The wire feeder of a welding robot rides behind the elbow, on a shelf. Coordinates are from the elbow's axis: x forward, y to the left of the mid-plane, z up.

- One upright steel plate carries the shelf from below. It is 6 mm thick, at y = −118 to −112, with its top edge at z = −8 back to x = −470.
- The feeder weighs 7 kg, with its middle near y = 0. Its M6 screws come from below at x = −440 and −205, y = −70 and 50. Each has an insulating collar, 10.5 mm across and 5.5 mm long, that goes up into the shelf.
- A second steel plate stands on the shelf at y = −110 to −104, x = −608 to −482, and holds the hose package.
- The elbow housing reaches back to x = −140 just below the shelf's height, and to −144 lower down, at z = −104.

The shelf's weight counts against the shoulder motor. Spatter and dust; 400 a year.

Both neighbours are flat steel plates, so the shelf is a third one, laser cut from 6 mm S235 and welded to them. At 400 a year that beats a casting with its pattern. The thickness also gives the 5.5 mm collars their full depth.

The plate runs past the upright by 8 mm, to y = −126, so a fillet weld fits on both sides. Its front edge, at x = −165, clears the elbow by 25 mm.

Under the feeder it is 196 mm wide. Behind, where only the hose plate stands, it narrows to a tongue, with a 40 mm radius in the inner corner.

A window of 175 × 120 mm takes out about 1 kg. The two strips beside it, 142 mm together, carry the feeder out from the upright: 70 N × 85 mm over 852 mm³ is 7 MPa at rest, which leaves plenty for hard stops. Four 11 mm holes take the collars.

The model, in build123d:

```python
"""Bracket shelf. x and y are from the elbow's axis and the mid-plane; z = 0 is the underside, 8 mm below that axis."""

import math
from build123d import *

def polar(radius, angle, about=(0, 0)):
    return (about[0] + radius * math.cos(math.radians(angle)), about[1] + radius * math.sin(math.radians(angle)))


def oblong(u0, u1, v0, v1, r=0):
    return [(u1 - r, v0 + r, r), (u1 - r, v1 - r, r), (u0 + r, v1 - r, r), (u0 + r, v0 + r, r)]


def heading(a, b):
    return math.degrees(math.atan2(b[1] - a[1], b[0] - a[0]))


def wraps(corners):
    """For each circle of an outline: the angle at which the outline meets it, and how far it runs round it."""
    normals = [heading(a, b) - math.degrees(math.acos((a[2] - b[2]) / math.dist(a[:2], b[:2]))) for a, b in zip(corners, corners[1:] + corners[:1])]
    return [(normals[k - 1], (n - normals[k - 1]) % 360 - 360 * (corners[k][2] < 0)) for k, n in enumerate(normals)]


CLEAR = {3: 3.4, 4: 4.5, 5: 5.5, 6: 6.6, 8: 9, 10: 11, 12: 13.5, 16: 17.5}
BRACKET_SHEET = 6
SHELF = [(-173, -118, 8), (-173, 62, 8), (-474, 62, 8), (-522, -32, -40), (-604, -80, 8), (-604, -118, 8)]
FEEDER_BOLTS = [(x, y) for x in (-440, -205) for y in (-70, 50)]
SHELF_WINDOWS = [oblong(-410, -235, -85, 35, 12)]
CUT = Mode.SUBTRACT


def outline(corners):
    with BuildSketch(mode=Mode.PRIVATE) as sketch:
        if len(corners) == 1:
            with Locations(corners[0][:2]):
                Circle(corners[0][2])
        else:
            arcs = [[polar(c[2], start + sweep * f, c) for f in (0, 0.5, 1)] for c, (start, sweep) in zip(corners, wraps(corners))]
            with BuildLine():
                for before, arc, corner in zip(arcs[-1:] + arcs, arcs, corners):
                    Line(before[2], arc[0])
                    if corner[2]:
                        ThreePointArc(*arc)
            make_face()
    return sketch.face()


corners = SHELF
thickness = BRACKET_SHEET
holes = [(CLEAR[10], FEEDER_BOLTS)]
windows = SHELF_WINDOWS

with BuildPart() as piece:
    with BuildSketch():
        add(outline(corners))
        for window in windows:
            add(outline(window), mode=CUT)
        for d, places in holes:
            with Locations(*places):
                Circle(d / 2, mode=CUT)
    extrude(amount=thickness, dir=(0, 0, 1))

result = piece.part
```
